- Closes the encoder at the rear of a servo motor; IP65, near a frame at about 100 °C.
- Datum: the bracket's rear face (z = 0) and the motor's axis, y up. The bracket is 80 mm square with fluted corners.
- A 1 mm rubber gasket lies on it, to be squeezed to 0.8 mm.
- Four bracket screw heads, 7 mm across and 4 high, at (-21.4, 35.5) and every 90° from there.
- Four M3 threads to hold the cover, at (20.8, 35) and every 90°. They start 2.5 mm below the datum and are 10 mm deep.
- Inside: a 57 mm board, with wires reaching z = 22.3 and 34 mm sideways.
- On top, at z = 8.6: a 6 mm lead with an 8 mm ferrule and a plug 7.4 x 5.7 mm. Its outlet, 22 x 15.5 mm, has two 2.2 mm tapping screws 15.2 mm apart.
- Room: 39 mm behind the datum.
- 60,000 a year.

The cover has to seal round screws that stand inside its outline. I mould it in PBT-GF30 V0, which stands the heat, with 2.2 mm walls and 0.75° of draft. It ends 26 mm behind the bracket, which leaves room over the wires.

Four notches, 6.5 mm long and open to the outside, clear the bracket's screw heads. The cover's own screws sit in wells from behind, on floors 5 mm above the datum, so 8.5 mm of an M3 x 16 screw reaches its thread. Notches and wells both lie outside the sealed room.

Feet 0.8 mm high round these screws stop the gasket's squeeze at 0.2 mm.

A pad 30 mm wide and 2 mm high gives the outlet a flat seat. Its 8.4 x 10.4 mm opening passes both plug and ferrule. The tapping holes are blind, in ribs, so water can't follow the screws in. One side core forms opening and holes.

CAD program (CadQuery, mm):

```python
"""Encoder cover."""

import math
import cadquery as cq

FRAME = 80
FLUTE = 25.5  # from the axis to the walls of the corner flutes
FLUTE_R = 8
SHOULDER_R = 4
PORT = (-21.4, 35.5)  # one of the four M4 frame screws, which stand in a pinwheel
COVER_PORT = (20.8, 35)  # one of the four M3 screws of the encoder cover
BRACKET_REAR = 86
BODY_LENGTH = 112
ROOT_R = 0.8
MOULD_DRAFT = 1
CLEAR_M3 = 3.4
POST_D = 4.8
TAPPING_HOLE = 1.9
COVER_L = BODY_LENGTH - BRACKET_REAR
COVER_WALL = 2.2
COVER_DRAFT = 0.75
COVER_EDGE_R = 0.8
GASKET_GAP = 0.8
NOTCH_R, NOTCH_L = 4, 6.5
PAD_HALF, PAD_H = 15, 2
WELL_D, WELL_FLOOR, COVER_FOOT_D = 6.1, 5, 5.9  # for the cover's screws
COVER_SLOT = (8.4, 10.4, 1.5)  # width, length and corners of the opening that passes the board's plug and the ferrule
OUTLET_HOLE_DEPTH, OUTLET_HOLE_FLOOR = 6.6, 1.2  # blind, in ribs inside the cover
OUTLET_AT = 94.6
OUTLET_SCREWS = 15.2


def tan(degrees):
    return math.tan(math.radians(degrees))


def turned(point, degrees):
    c, s = math.cos(math.radians(degrees)), math.sin(math.radians(degrees))
    return (point[0] * c - point[1] * s, point[0] * s + point[1] * c)


def pinwheel(point, count=4):
    return [turned(point, 360 / count * k) for k in range(count)]


def mirrored(point):
    return (-point[0], point[1])


def rounded(width, height, radius):
    return cq.Sketch().rect(width, height).vertices().fillet(radius)


def fluted(inset=0):
    """The body's outline: a square with four corner flutes that clear the mounting bolts."""
    side = FRAME - 2 * inset
    corner = FRAME - 2 * (FLUTE - inset)
    inner = cq.selectors.BoxSelector((-FLUTE - 1, -FLUTE - 1, -1), (FLUTE + 1, FLUTE + 1, 1))
    return (
        cq.Sketch()
        .rect(side, side)
        .rarray(FRAME, FRAME, 2, 2)
        .rect(corner, corner, mode="s")
        .reset()
        .vertices(">X or <X or >Y or <Y")
        .fillet(SHOULDER_R - inset)
        .reset()
        .vertices(inner)
        .fillet(FLUTE_R + inset)
        .reset()
    )


def lobes(port, radius, depth, angle):
    """The four lobes of a pinwheel, out to a radius round their screws, narrowing by the draft angle."""
    side = 2 * radius + 4
    centre = (port[0] + math.copysign(side / 2 - radius, port[0]), port[1] + side / 2 - radius + 2, 0)
    lobe = cq.Workplane("XY", origin=centre).placeSketch(rounded(side, side + 4, radius)).extrude(depth, taper=angle)
    pair = lobe.union(lobe.rotate((0, 0, 0), (0, 0, 1), 180))
    return pair.union(pair.rotate((0, 0, 0), (0, 0, 1), 90))


def pegs(places, d, start, end, angle):
    """Round bosses or cores, d across at their start, that narrow by the draft angle."""
    tip = d - 2 * (end - start) * tan(angle)
    cone = cq.Solid.makeCone(d / 2, tip / 2, end - start)
    return (
        cq.Workplane("XY", origin=(0, 0, start))
        .pushPoints(places)
        .eachpoint(lambda loc: cone.moved(loc), useLocalCoordinates=True)
    )


PAD_TOP = FRAME / 2 + PAD_H
OUTLET_HOLES = [(-OUTLET_SCREWS / 2, 0), (OUTLET_SCREWS / 2, 0)]
COVER_TOP = cq.Plane((0, PAD_TOP, -BRACKET_REAR), (1, 0, 0), (0, -1, 0))  # facing into the cover


def cover_skin():
    """The encoder cover's outside as one solid, from its rim to its back."""
    height = COVER_L - GASKET_GAP
    pad = (
        cq.Workplane("XY", origin=(0, PAD_TOP - 2 * PAD_H, GASKET_GAP))
        .placeSketch(rounded(2 * PAD_HALF + 0.6, 4 * PAD_H, PAD_H / 2))
        .extrude(height, taper=COVER_DRAFT)
    )
    return (
        cq.Workplane("XY", origin=(0, 0, GASKET_GAP))
        .placeSketch(fluted())
        .extrude(height, taper=COVER_DRAFT)
        .faces(">Z")
        .edges()
        .fillet(COVER_EDGE_R)
        .union(pad)
    )


def cover_room():
    depth = COVER_L - COVER_WALL
    room = cq.Workplane("XY").placeSketch(fluted(COVER_WALL)).extrude(depth, taper=COVER_DRAFT)
    for port in (PORT, mirrored(PORT)):
        room = room.cut(lobes(port, NOTCH_R + 1.6, depth, -COVER_DRAFT))
    ribs = (
        cq.Workplane("XY")
        .pushPoints([(x, PAD_TOP) for x, _ in OUTLET_HOLES])
        .placeSketch(rounded(POST_D, 2 * (OUTLET_HOLE_DEPTH + OUTLET_HOLE_FLOOR), POST_D / 3))
        .extrude(depth, taper=-COVER_DRAFT)
    )
    return room.cut(ribs).faces(">Z").edges().fillet(ROOT_R)


def cover_notches():
    """Room for the heads of the rear bracket's screws."""
    return lobes(PORT, NOTCH_R, NOTCH_L, MOULD_DRAFT)


def cover_openings():
    """What the side core forms: the opening for the lead and the holes for the outlet's screws."""
    slot = (
        cq.Workplane(COVER_TOP)
        .pushPoints([(0, OUTLET_AT)])
        .placeSketch(rounded(*COVER_SLOT))
        .extrude(PAD_H + COVER_WALL + 1, taper=MOULD_DRAFT)
    )
    holes = (
        cq.Workplane(COVER_TOP)
        .pushPoints([(x, OUTLET_AT) for x, _ in OUTLET_HOLES])
        .circle(TAPPING_HOLE / 2)
        .extrude(OUTLET_HOLE_DEPTH)
    )
    return slot.union(holes)


skin, room, notches, openings = cover_skin(), cover_room(), cover_notches(), cover_openings()

# feet that limit the gasket's squeeze
feet = cq.Workplane("XY").pushPoints(pinwheel(COVER_PORT)).circle(COVER_FOOT_D / 2).extrude(GASKET_GAP)
cover = skin.union(feet)
for tool in (room, notches, openings):
    cover = cover.cut(tool)
for port, floor in ((COVER_PORT, WELL_FLOOR), (mirrored(COVER_PORT), NOTCH_L + COVER_WALL)):
    cover = cover.cut(pegs(pinwheel(port), WELL_D, floor, COVER_L, -COVER_DRAFT))  # screw wells and lightening holes
cover = cover.cut(
    cq.Workplane("XY").pushPoints(pinwheel(COVER_PORT)).circle(CLEAR_M3 / 2).extrude(WELL_FLOOR)
)

result = cover
```
